Inside a robot's hollow forearm joint a 26 mm torch cable runs on the axis, and four motor leads of up to 6.5 mm lie round it. The forearm turns ±150° and twists the leads; they must not rub on the torch cable or wind into it. Design what separates them and stays still with the elbow. It is held by a fixed plate, 12.2 mm thick at its 40 mm bore, whose rear face is the datum. A turning bore of 55 mm surrounds it from 112 to 228 mm ahead of that face, and the leads are tied to it at 74 mm. At the rear it must also hold a lip seal, 37 mm outside and 7 mm wide, against dust. There is no room for screws round the bore. Build rate: 500 a year.

The leads need a smooth, slippery wall that springs a little for fastening, so I turn the piece from acetal tube. A mould this long is not worth it for 500.

The outside is 39 mm, which leaves (55 − 39) / 2 = 8 mm for leads of 6.5. The bore is 35 mm, so the torch cable slides through with 4.5 mm all round. That makes a 2 mm wall. It reaches 237 mm ahead of the plate's rear face, 9 mm past the end of the turning bore, so the leads are never left alone with the cable inside it.

To hold it without screws, a 43 mm collar stops against the plate's rear face and a 41.1 mm barb snaps out behind the bore. Between them a neck of 40.08 mm fits tightly, so the tube doesn't turn with the leads. The collar is 8 mm long and is bored to 37 mm for the seal.

The barb stands on three tongues, because a whole ring would have to shrink by (41.1 − 40) / 2 = 0.55 mm all round, which takes a push of over 10 kN and would crush it. The tongues are 10 mm wide and 15 mm long, rooted at their front ends and freed by 1.5 mm slots along their sides and behind them, with the barb milled off to 39 mm in between. The barb's front edge bears 13 mm from the root, and the inner edges of the arched wall lie 1.5 mm from its neutral line, so each tongue bends in at a strain of 3 × 1.5 × 0.55 / 13² = 1.5%; acetal stands about 4%.

CAD program (build123d, mm):

```python
"""Guide tube. z = 0 is the plate's rear face and z points to the rear, so the tube reaches ahead to z = -237.
BARREL_REAR and GUIDE_TUBE_FRONT count forward from the elbow's axis, which lies 38 behind that face."""

from typing import NamedTuple
from build123d import *

Z = Vector(0, 0, 1)
LEAD = 0.8  # lead-in chamfers


class Turned(NamedTuple):
    """A turned piece from z = start upward: its outside and its bore as steps (diameter, upper end), and its edge chamfer.
    mouth: the chamfer on the bore's upper edge, where it differs from the others."""
    start: float
    outside: list
    inside: list = []
    edge: float = 0.5
    mouth: float = 0

    @property
    def end(self):
        return self.outside[-1][1]

    def contour(self, steps, out):
        """One side's corners (r, z), with every edge that stands out chamfered; out is 1 outside and -1 in the bore."""
        corners, low = [], self.start
        for k, (d, high) in enumerate(steps):
            r = d / 2
            for z, up, other in ((low, 1, k - 1), (high, -1, k + 1)):
                step = out * (r - steps[other][0] / 2) if 0 <= other < len(steps) else self.edge * 2
                c = self.mouth if self.mouth and out < 0 and z == self.end else min(self.edge, step / 2)
                corners += [(r - out * c, z), (r, z + up * c)][::up] if c > 0.1 else [(r, z)]
            low = high
        return corners

    @property
    def profile(self):
        bore = self.contour(self.inside, -1) if self.inside else [(0, self.start), (0, self.end)]
        return self.contour(self.outside, 1) + bore[::-1]


TORCH_CABLE_D = 26
BARREL_REAR = 48
REAR_PLATE_T = 10
GUIDE_D = 40
GUIDE_BORE = 35
GUIDE_NECK = 12.5
BARB = 0.55
TONGUE_W, TONGUE_L, TONGUE_SLOT = 10, 15, 1.5  # three tongues carry the barb, which as a whole ring wouldn't pass the plate's bore
CABLE_SEAL = (TORCH_CABLE_D, 37, 7)
GUIDE_COLLAR = 8
GUIDE_TUBE_D, GUIDE_TUBE_FRONT = 39, 275  # stands still, and parts the torch cable from the wrist's leads, which twist round it


def spot(frame, point):
    return (frame * Pos(point)).position


def turn(frame, way):
    return spot(frame, way) - frame.position


def up(frame):
    return turn(frame, Z)


def rod(diameter, low, high, at=Location()):
    return at * Pos(0, 0, min(low, high)) * Solid.make_cylinder(diameter / 2, abs(high - low))


GUIDE_BUSH = Turned(-GUIDE_NECK - 2.5, [(GUIDE_D + 2 * BARB, 0), (GUIDE_D + 3, GUIDE_COLLAR)], [(GUIDE_BORE, GUIDE_COLLAR - CABLE_SEAL[2]), (CABLE_SEAL[1], GUIDE_COLLAR)], LEAD)
GUIDE_TUBE_END = BARREL_REAR - REAR_PLATE_T - GUIDE_TUBE_FRONT
GUIDE_TUBE = Turned(GUIDE_TUBE_END, [(GUIDE_TUBE_D, GUIDE_BUSH.start), *GUIDE_BUSH.outside], GUIDE_BUSH.inside, LEAD)
GUIDE_SEAT_D = GUIDE_D + 0.08


def plain_turned(piece):
    with BuildPart() as part:
        with BuildSketch(Plane.XZ):
            Polygon(*piece.profile, align=None)
        revolve(axis=Axis.Z)
    return part.part


def tongue_slot():
    """Frees the tongue at +x along its sides and behind it; its root is in front."""
    side, out = TONGUE_W / 2, TONGUE_W / 2 + TONGUE_SLOT
    root, tip = -GUIDE_NECK - TONGUE_L, -GUIDE_NECK
    with BuildPart() as slot:
        with BuildSketch(Plane.YZ) as outline:
            Polygon((out, root), (out, tip + TONGUE_SLOT), (-out, tip + TONGUE_SLOT), (-out, root), (-side, root), (-side, tip), (side, tip), (side, root), align=None)
            fillet(outline.vertices(), 0.7)
        extrude(amount=GUIDE_D)
    return slot.part


shape = GUIDE_TUBE

with BuildPart() as bush:
    add(plain_turned(shape))
    add(rod(GUIDE_D + 2, -GUIDE_NECK, 0) - rod(GUIDE_SEAT_D, -GUIDE_NECK, 0), mode=Mode.SUBTRACT)
    with BuildPart(mode=Mode.SUBTRACT):  # the barb between the tongues
        add(rod(GUIDE_D + 2, GUIDE_BUSH.start, -GUIDE_NECK) - rod(GUIDE_TUBE_D, GUIDE_BUSH.start, -GUIDE_NECK))
        with PolarLocations(GUIDE_D / 2, 3):
            Box(GUIDE_D / 2, TONGUE_W + TONGUE_SLOT, GUIDE_D, mode=Mode.SUBTRACT)
    add([Rot(0, 0, 120 * k) * tongue_slot() for k in range(3)], mode=Mode.SUBTRACT)

result = bush.part
```
